- Closes the back of a rack power strip and is removed for repair; 20,000 a year.
- Datum: centre of the connector face; x across, y along, z toward the back (mm).
- Front shell: outside 446.6 x 43.6, to be matched flush. From z = 33.3 its lips stand 1.45 inside that outline and run to z = 43.5.
- Lip threads, M3: long sides at y = ±108, z = 38.1, for countersunk screws with a head of 5.6 x 1, which must lie flush under labels.
- Rack brackets lie flat on the ends. Their M3 screws pass through at x = ±12.7, z = 38.1.
- Insulated live terminals reach z = 52 and need 3 mm of air. The back may lie no further than z = 63.
- An M4 earth stud is welded inside at y = -150.
- Indoors, painted, no forced air.

This is a plain tray, so I pierce, countersink and fold it from 1.2 mm DC01 in a progressive die, fold the ends on a brake, weld the earth stud to the bare steel and powder coat it. The stud and its foot are masked for coating, as paint there could leave the shell unearthed. One sheet thickness fits the 1.45 mm step of the lips and leaves 0.25 mm for two layers of paint.

The tray starts at z = 33.1, where the lips have all but finished their step, and ends at 57.2. Its inside is then at 56, which leaves 4 mm behind the terminals.

The four case-screw seats are 5.9 mm wide, narrowing to a 4.2 mm hole. The 1 mm head lies flush and ends 0.2 mm short of the sheet's back, so it clamps the sheet and doesn't land on the lip. The bracket screws only pass through, so their holes are wider, 4.7 mm.

The end walls stand between the long ones with 0.1 mm gaps, and reliefs free the corners for folding.

The part in CadQuery (millimetres):

```python
"""Rear shell."""

import cadquery as cq

LENGTH, HEIGHT, DEPTH = 446.6, 43.6, 57.2  # bare steel; with coat, labels and brackets it stays within 450 x 44.45
SHEET, BEND_R, CORNER_R = 1.2, 0.6, 0.6
RELIEF, CORNER_GAP = 2.8, 0.1
SEAM = 33.1
HOLE_GRID, BRACKET_Z = 25.4, 12.7
SCREW_Z = BRACKET_Z + HOLE_GRID
CASE_SCREW_Y = 108  # two screws under seal and rating label and two in the underside
HEAD_D = 5.6
HEAD_RIM = 0.15
SEAT_D, SEAT_HOLE = HEAD_D + 2 * HEAD_RIM, 4.2  # the head lies flush and ends 0.2 short of the sheet's back
SINK_D, SINK_HOLE = 6.4, 4.7  # in the rear shell's ends, where the brackets' screws pass
SIDES = (1, -1)


def bent(across, along, wall_length):
    """Bent sheet with a wall on either side, folded along Y."""
    depth = DEPTH - SEAM
    base = cq.Workplane("XY", origin=(0, 0, SEAM))
    inside = (
        base.box(across - 2 * SHEET, along, depth - SHEET, centered=(True, True, False))
        .edges("|Y and >Z")
        .fillet(BEND_R)
    )
    channel = (
        base.box(across, along - 2 * RELIEF, depth, centered=(True, True, False))
        .edges("|Y and >Z")
        .fillet(BEND_R + SHEET)
        .cut(inside)
    )
    wall = (
        base.box(SHEET, wall_length, depth - RELIEF, centered=(True, True, False))
        .edges("|X")
        .fillet(CORNER_R)
    )
    for s in SIDES:
        channel = channel.union(wall.translate((s * (across - SHEET) / 2, 0, 0)))
    return channel


# Four folded walls, the ends between the long ones
long_walls = bent(HEIGHT, LENGTH, LENGTH)
end_walls = bent(LENGTH, HEIGHT, HEIGHT - 2 * (SHEET + CORNER_GAP)).rotate((0, 0, 0), (0, 0, 1), 90)
shell = long_walls.union(end_walls)

for s in SIDES:
    long_side = cq.Plane(origin=(s * HEIGHT / 2, 0, SCREW_Z), xDir=(0, 1, 0), normal=(s, 0, 0))
    end = cq.Plane(origin=(0, s * LENGTH / 2, SCREW_Z), xDir=(1, 0, 0), normal=(0, s, 0))
    shell = (
        shell.copyWorkplane(cq.Workplane(long_side))
        .pushPoints([(-CASE_SCREW_Y, 0), (CASE_SCREW_Y, 0)])
        .cskHole(SEAT_HOLE, SEAT_D, 90, depth=SHEET)
        .copyWorkplane(cq.Workplane(end))
        .pushPoints([(-HOLE_GRID / 2, 0), (HOLE_GRID / 2, 0)])
        .cskHole(SINK_HOLE, SINK_D, 90, depth=SHEET)
    )

result = shell
```
